A washdown motor needs a removable lid over its encoder and wiring, 1,000 a year, proof against hot jets, caustic and 0.1 bar from inside. Counted from the housing's rear end, which is 81.5 mm across, the lid enters a 77.5 mm mouth whose floor, 5.2 mm in, is its stop, and then an M75 × 1.5 thread that runs to 14 mm; screw heads stand from 14.5 mm inward. A rubber L-ring, 75 mm inside and 81.5 mm outside, is squeezed to 1 mm between lid and housing and has a leg that reaches 2 mm into the mouth, while encoder and wires fill a radius of 33 mm to 14 mm behind the housing's end.

Outside screws would trap dirt in the jets, so the whole cover is one large screw. It is 316, turned from bar: thread, stop, seal face and hollow in one chucking, the back in a second. The housing is 316 too, and the two threads could gall and seize, so the cover goes in with food-grade anti-seize.

A collar 77.3 mm across lands on the mouth's floor and sets the 1 mm seam, metal on metal, however hard the cover is turned. Behind the collar a groove 75 mm across and 4.8 mm long holds the rubber ring's leg, with room for it to swell. The threaded spigot ends 14 mm inside the housing, 0.5 mm short of the screw heads, and keeps 5.2 mm of full thread.

The hollow is 68 mm wide and its floor lies 16 mm behind the housing's end, 2 mm clear of the wires. The back is a cone 2 mm high with a 5 mm rounded edge, so water runs off even when the motor stands shaft down.

CAD program (CadQuery, mm):

```python
"""Rear cover. z = 0 is its seal face, 1 mm behind the housing's rear end; +z points into the housing."""

import cadquery as cq

RELIEF_DEPTH = 1.1  # under the major radius of a male fine thread
EDGE = 0.3  # broken edge
REAR_D = 81.5
COVER_THREAD = 75
MOUTH_D = 77.5
MOUTH_L = 5.2
SEAM, COVER_L, COVER_CONE, COVER_ROUND = 1, 18.5, 2, 5
COVER_BORE, COVER_FLOOR, SPIGOT_L, NECK_L = 68, 15, 15, 2.5
NECK_D = COVER_THREAD - 2 * RELIEF_DEPTH
STOP_D, STOP_Z = MOUTH_D - 0.2, SEAM + MOUTH_L  # the collar that seats in the housing sets the seam within 0.05
COVER_GROOVE_D, COVER_GROOVE_L = 75, 4.8  # leaves the seal room to swell inward
COVER_OUTSIDE = [(0, -COVER_L - COVER_CONE), (REAR_D / 2, -COVER_L, COVER_ROUND), (REAR_D / 2, 0)]
COVER_SPIGOT = [
    (NECK_D / 2, SPIGOT_L), (COVER_THREAD / 2, SPIGOT_L - RELIEF_DEPTH), (COVER_THREAD / 2, STOP_Z + NECK_L), (NECK_D / 2, STOP_Z + NECK_L), (NECK_D / 2, STOP_Z)]
COVER_COLLAR = [
    (STOP_D / 2 - EDGE, STOP_Z), (STOP_D / 2, STOP_Z - EDGE), (STOP_D / 2, COVER_GROOVE_L), (COVER_GROOVE_D / 2, COVER_GROOVE_L), (COVER_GROOVE_D / 2, 0)]
COVER_INSIDE = [(COVER_BORE / 2 + EDGE, SPIGOT_L), (COVER_BORE / 2, SPIGOT_L - EDGE), (COVER_BORE / 2, -COVER_FLOOR, 2), (0, -COVER_FLOOR)]


def outline(corners):
    """A sketch through the corners, rounded where a corner has a radius."""
    points = [corner[:2] for corner in corners]
    sketch = cq.Sketch().polygon([*points, points[0]])
    for x, y, radius in [corner for corner in corners if len(corner) == 3]:
        sketch = sketch.vertices(cq.selectors.NearestToPointSelector((x, y, 0))).fillet(radius).reset()
    return sketch


cover = (
    cq.Workplane("XZ")
    .placeSketch(outline([*COVER_OUTSIDE, *COVER_COLLAR[::-1], *COVER_SPIGOT[::-1], *COVER_INSIDE]))
    .revolve(360, (0, 0, 0), (0, 1, 0))
)

result = cover
```
